Please design the turning output of a geared actuator, 300 a year. It joins load and gear, and runs directly on the bearing's rollers. Stations in mm from the load face.

- Load: locates on 62 outside or 45 inside, 4 deep; twelve M4 on 54.5.
- Rollers: forty, 5 × 4.8, crossed at 45°, on a 65 circle at station 16.5; worst load 1 kN.
- Lip seal on 62, from 6.5 to 11.5.
- Gear cup: boss 33, seated at 16.5; fourteen M3 on 28, at 18° to 162° in 24° steps and again opposite; 3 mm dowels at 0 and 180°. Its thin wall, 49.7 across, starts at 19 and flexes 0.3.
- Centre tube from the front: head 38 seated at 4, neck 26 to 7.2, then a 22.54 press seat to 16.5; O-ring under the head.

Peak torque 82 N m, tilting moment 172 N m; spray in front.

The raceway decides the material. A 1 kN roller on 3.1 mm of usable flank gives about 2,200 MPa, so the flange is 42CrMo4, turned, induction hardened at the groove and ground. The front is plated against spray.

The V-groove has 45° flanks and a 1.5 mm relief at its root, which gives the grinding wheel a run-out. The body is 22 mm long, which leaves a 2.6 mm land behind the rear flank.

At the back, a 33 mm pilot 1.5 mm deep centres the cup's boss. Behind it the bore opens to 52 mm, which leaves 1.15 mm round the flexing wall.

The load's M4 threads are 8 mm deep, twice their diameter. The cup's M3 threads are blind, so grease cannot escape through them to the front. The 22.5 mm bore grips the tube with 0.04 mm of interference, and a cone leads the tube in.

CAD program (build123d, mm):

```python
"""Output flange."""

import math
from build123d import *

EDGE = 0.3  # broken edge
LEAD = 0.5  # lead-in of a fit
GLAND_DEPTH = 1.15
GLAND_W = 2
PITCH = {3: 0.5, 4: 0.7}
TAP_RUN_OUT = 3  # pitches drilled beyond a blind thread
DRILL_POINT = 118
DOWEL_D = 3
ROLLER_D = 5
ROLLER_PCD = 65
ROLLER_AT = 16.5
RACE_HALF = ROLLER_D / math.sqrt(2)  # half the diagonal of the square raceway; the rollers are picked by grade for a light preload
RACE_GAP = 1.2  # between the inner and the outer ring
RACE_FLANK = RACE_HALF - RACE_GAP / 2
INNER_LAND_D = ROLLER_PCD - RACE_GAP
INNER_APEX_D = ROLLER_PCD - 2 * RACE_HALF
RELIEF_W, RELIEF_D = 1.5, 57.5  # grinding relief in the inner groove
FLANGE_D, FLANGE_L, FLANGE_LAND_AT = 62, 22, 12
RECESS_D, RECESS_DEPTH = 45, 4
FLANGE_MOUTH_D, FLANGE_MOUTH_AT, FLANGE_BORE = 26.2, 7.5, 22.5  # takes the centre sleeve
CUP_ROOM_D, CUP_PILOT_L = 52, 1.5  # the cup reaches into the flange
LOAD_PCD, LOAD_HOLES = 54.5, 12
LOAD_THREAD = 8
CUP_AT = 16.5
CUP_BOSS_D = 33
CUP_PCD = 28
CUP_THREAD = 5
CUP_SCREW_STEP = 24
CUP_DOWEL_ANGLES = [0, 180]
CUP_SCREW_ANGLES = [a + 90 + CUP_SCREW_STEP * k for a in CUP_DOWEL_ANGLES for k in range(-3, 4)]
CUP_DOWEL_DEPTH = 5
SLEEVE_NECK_D = 26
FLANGE_OUTSIDE = [(FLANGE_D, 0, LEAD), (FLANGE_D, FLANGE_LAND_AT), (INNER_LAND_D, FLANGE_LAND_AT, EDGE), (INNER_LAND_D, ROLLER_AT - RACE_FLANK),
                  (INNER_APEX_D, ROLLER_AT), (INNER_LAND_D, ROLLER_AT + RACE_FLANK), (INNER_LAND_D, FLANGE_L, LEAD)]
FLANGE_SEAT_AT, FLANGE_GLAND_D = FLANGE_MOUTH_AT + (FLANGE_MOUTH_D - FLANGE_BORE) / 2, SLEEVE_NECK_D + 2 * GLAND_W
FLANGE_INSIDE = [(RECESS_D, 0, LEAD), (RECESS_D, RECESS_DEPTH), (FLANGE_GLAND_D, RECESS_DEPTH), (FLANGE_GLAND_D, RECESS_DEPTH + GLAND_DEPTH),
                 (FLANGE_MOUTH_D, RECESS_DEPTH + GLAND_DEPTH, EDGE), (FLANGE_MOUTH_D, FLANGE_MOUTH_AT), (FLANGE_BORE, FLANGE_SEAT_AT), (FLANGE_BORE, CUP_AT, EDGE),
                 (CUP_BOSS_D, CUP_AT), (CUP_BOSS_D, CUP_AT + CUP_PILOT_L, EDGE), (CUP_ROOM_D, CUP_AT + CUP_PILOT_L, -0.8), (CUP_ROOM_D, FLANGE_L, LEAD)]


def polar(r, angle):
    return r * math.cos(math.radians(angle)), r * math.sin(math.radians(angle))


def evenly(count, first=0):
    return [first + 360 * k / count for k in range(count)]


def on_circle(pcd, angles, z=0, front=False):
    """Places on a bolt circle, looking out of a rear face or a front face."""
    return [Location((*polar(pcd / 2, a), z), (180 * front, 0, 0)) for a in angles]


def half_section(outside, inside):
    """The sketch that a turned piece is revolved from."""
    points = outside + inside[::-1]
    with BuildSketch(Plane.XZ) as sketch:
        with BuildLine():
            Polyline([(d / 2, z) for d, z, *_ in points], close=True)
        make_face()
        for d, z, size in (p for p in points if len(p) == 3):
            corner = sketch.vertices().sort_by_distance((d / 2, z, 0))[0]
            chamfer(corner, size) if size > 0 else fillet(corner, -size)
    return sketch.sketch


def ring_section(bore, d, z, length):
    """The sketch of a plain ring or groove."""
    return half_section([(d, z), (d, z + length)], [(bore, z), (bore, z + length)])


def drilled_depth(m, thread):
    return thread + TAP_RUN_OUT * PITCH[m]


def drill_hole(d, depth):
    """A blind hole with the drill's point, down from z = 0."""
    with BuildPart() as hole:
        with BuildSketch(Plane.XZ):
            Polygon((0, 0), (0, -depth - d / 2 / math.tan(math.radians(DRILL_POINT / 2))), (d / 2, -depth), (d / 2, 0), align=None)
        revolve(axis=Axis.Z)
    return hole.part


def tapped_hole(m, thread):
    return drill_hole(m - PITCH[m], drilled_depth(m, thread)) + Solid.make_cylinder(m / 2, thread, Plane.XY.offset(-thread))


with BuildPart() as flange:
    revolve(half_section(FLANGE_OUTSIDE, FLANGE_INSIDE), axis=Axis.Z)
    revolve(ring_section(RELIEF_D, INNER_LAND_D, ROLLER_AT - RELIEF_W / 2, RELIEF_W), axis=Axis.Z, mode=Mode.SUBTRACT)
    with Locations(on_circle(LOAD_PCD, evenly(LOAD_HOLES), front=True)):
        add(tapped_hole(4, LOAD_THREAD), mode=Mode.SUBTRACT)
    with Locations(on_circle(CUP_PCD, CUP_SCREW_ANGLES, CUP_AT)):
        add(tapped_hole(3, CUP_THREAD), mode=Mode.SUBTRACT)
    with Locations(on_circle(CUP_PCD, CUP_DOWEL_ANGLES, CUP_AT)):
        add(drill_hole(DOWEL_D, CUP_DOWEL_DEPTH), mode=Mode.SUBTRACT)

result = flange.part
```
